Design the body of a mortise lock for an outdoor patio door. The datum is the spindle's axis, 30 mm from the leaf's edge. The body stands behind a 4 mm faceplate and must fit a slot 24 mm wide, from 70 mm above to 130 mm below the datum, and end 61 mm from the leaf's edge. It guides a 9.53 x 16 mm latch at 34 mm above, drawn back 14.3 mm, and a 6.35 x 14 mm deadbolt at 65.6 mm below, thrown 20 mm. A follower with a 14.8 mm journal and ears at 19 mm radius turns 40 degrees either way; it pushes a sprung shoe, 9.53 mm thick, down 12.2 mm to a stop, with up to 10 N·m on the lever. A euro profile cylinder (17 x 33 mm, cam radius 15 mm) sits 85 mm below, its M5 screw at 104 mm. A sprung tumbler holds the deadbolt in place. The follower's arm reaches 28 mm from the axis and draws the latch by its tail, which stands from 20 to 42 mm above. The springs are 8 mm thick: two for the shoe, 33 mm long in place, and one each for latch and tumbler, 28 mm long. The faceplate's M5 screws sit 60 mm above and 120 mm below. Yearly need: 2,000.

The lock's moving parts are flat, so the body can be one plate with pockets. At 2,000 a year that avoids a casting die. It is cut by laser from 15.88 mm aluminium 6061-T6, milled and anodised.

The outline is 56 x 196 mm and ends 60 mm from the leaf's edge. The cylinder's opening has 0.25 mm of play all round. Every pocket opens to the same face, so one clamping reaches them all, and their corners have a 2.5 mm radius for the cutter.

Latch, follower and shoe lie in pockets 10 mm deep, which leaves 0.47 mm over 9.53 mm parts and a 5.88 mm floor. The deadbolt's pocket is 6.8 mm deep. A reamed 15 mm hole in the floor carries the follower's journal.

At full stroke the shoe lands on a ledge about 21 mm wide. The ear then presses 19 x cos 40° = 14.6 mm from the axis, so the lever's 10 N·m gives 10 / 0.0146 = 685 N there. The ledge ends 10.5 mm from the axis, 4 mm short of the ear, so the shoe tips slightly against the pocket's sides and loads the ledge's end. The metal there is 4 mm wide, beside the pocket of the tumbler's spring, and narrows to 1.8 mm at the seats of the shoe's springs: 685 / (1.8 x 9.53) = 40 MPa, far below the alloy's yield strength of about 240 MPa. Tapped holes take the faceplate's screws in the front edge and a cover on the open face.

The model, in FreeCAD:

```python
"""Lock case."""

from math import radians, sin, sqrt
import FreeCAD as App
import Part
from FreeCAD import Vector

CORNER = 2.5
BACKSET = 30
CENTRES = 85
CYLINDER_D = 17
CYLINDER_H = 33
CYLINDER_TAIL = 10
CYLINDER_SCREW_Y = -104
FACE_T = 4
CASE_T, CASE_BACK, CASE_TOP, CASE_BOTTOM, CASE_SCREWS = 15.88, 30, 68, -128, (60, -120)
CASE_DEEP = 10
DEADBOLT_DEEP = 6.8
CAM_R = 15
FOLLOWER_JOURNAL = 14.8
EAR_X = 19
LEVER_TURN = 40
SHOE_SEAT = -13.5
LEVER_SPRING_L = 33
COVER_SCREWS = [(-3, 60), (22, 50), (22, -52.4), (-3, -120)]
CASE_FRONT = FACE_T - BACKSET
CASE_Z = CASE_DEEP / 2
CAM_ROOM_D = 2 * CAM_R + 0.6
SHOE_STROKE, LEVER_SEAT = EAR_X * sin(radians(LEVER_TURN)), SHOE_SEAT - LEVER_SPRING_L
LOCK_POCKETS = {  # x0, x1, y0, y1, depth
    "latch": (-32, 36, 19.8, 42.2, CASE_DEEP), "latch spring": (-32, 7, 35, 52.8, CASE_DEEP),
    "follower": (-23.5, 23.5, SHOE_SEAT - SHOE_STROKE, 16.6, CASE_DEEP), "arm": (-32, 12.2, 5, 25, CASE_DEEP),
    "front lever spring": (-23.5, -10.5, LEVER_SEAT, -20, CASE_DEEP), "front seat": (-23.5, -8.3, LEVER_SEAT, LEVER_SEAT + 6, CASE_DEEP),
    "back lever spring": (10.5, 23.5, LEVER_SEAT, -20, CASE_DEEP), "back seat": (8.3, 23.5, LEVER_SEAT, LEVER_SEAT + 6, CASE_DEEP),
    "tumbler": (-6.5, 6.5, -80, -50, CASE_DEEP), "tumbler spring": (-6.5, 6.5, -58, -28, 12.7), "deadbolt": (-32, 36, -72.8, -58.4, DEADBOLT_DEEP)}


def block(x0, x1, y0, y1, depth):
    """A plain block, down from the open face of the case."""
    return Part.makeBox(x1 - x0, y1 - y0, depth, Vector(x0, y0, CASE_Z - depth))


def upright_edges(shape):
    """The straight edges along Z."""
    return [e for e in shape.Edges if abs(e.tangentAt(e.FirstParameter).z) > 0.99]


def drill(x, y, diameter, depth):
    """A round hole, down from the open face of the case."""
    return Part.makeCylinder(diameter / 2, depth, Vector(x, y, CASE_Z), Vector(0, 0, -1))


def euro_profile(play=0.0):
    """The outline of a euro profile cylinder, below the spindle."""
    length = CYLINDER_H - (CYLINDER_D + CYLINDER_TAIL) / 2
    r = CYLINDER_D / 2 + play
    tail_r = CYLINDER_TAIL / 2 + play
    neck_y = -CENTRES - sqrt(r**2 - tail_r**2)
    tail_y = -CENTRES - length
    neck_left, neck_right = Vector(-tail_r, neck_y, CASE_Z), Vector(tail_r, neck_y, CASE_Z)
    tail_left, tail_right = Vector(-tail_r, tail_y, CASE_Z), Vector(tail_r, tail_y, CASE_Z)
    return Part.Face(Part.Wire([
        Part.Arc(neck_right, Vector(0, -CENTRES + r, CASE_Z), neck_left).toShape(),
        Part.LineSegment(neck_left, tail_left).toShape(),
        Part.Arc(tail_left, Vector(0, tail_y - tail_r, CASE_Z), tail_right).toShape(),
        Part.LineSegment(tail_right, neck_right).toShape(),
    ]))


case = block(CASE_FRONT, CASE_BACK, CASE_BOTTOM, CASE_TOP, CASE_T)
case = case.makeFillet(2, [e for e in upright_edges(case) if e.CenterOfMass.x > CASE_BACK - 0.1])
case = case.cut(euro_profile(0.25).extrude(Vector(0, 0, -CASE_T)))

# room for the tip of the cylinder's screw
room = block(0, CYLINDER_TAIL / 2 + 2, CYLINDER_SCREW_Y - 3, -CENTRES, CASE_T)
case = case.cut(room.makeFillet(1, upright_edges(room)))

for pocket in LOCK_POCKETS.values():
    tool = block(*pocket)
    case = case.cut(tool.makeFillet(CORNER, upright_edges(tool)))

# cam room, cover screws and follower journal
case = case.cut(drill(0, -CENTRES, CAM_ROOM_D, CASE_DEEP))
for x, y in COVER_SCREWS:
    case = case.cut(drill(x, y, 4, 10))
case = case.cut(drill(0, 0, FOLLOWER_JOURNAL + 0.2, CASE_T))

# screws in the front edge
for y in CASE_SCREWS:
    case = case.cut(Part.makeCylinder(5 / 2, 16, Vector(CASE_FRONT, y, 0), Vector(1, 0, 0)))
case = case.cut(
    Part.makeCylinder(5.5 / 2, -CASE_FRONT, Vector(CASE_FRONT, CYLINDER_SCREW_Y, 0), Vector(1, 0, 0))
)

result = case.removeSplitter()
Part.show(result)
```
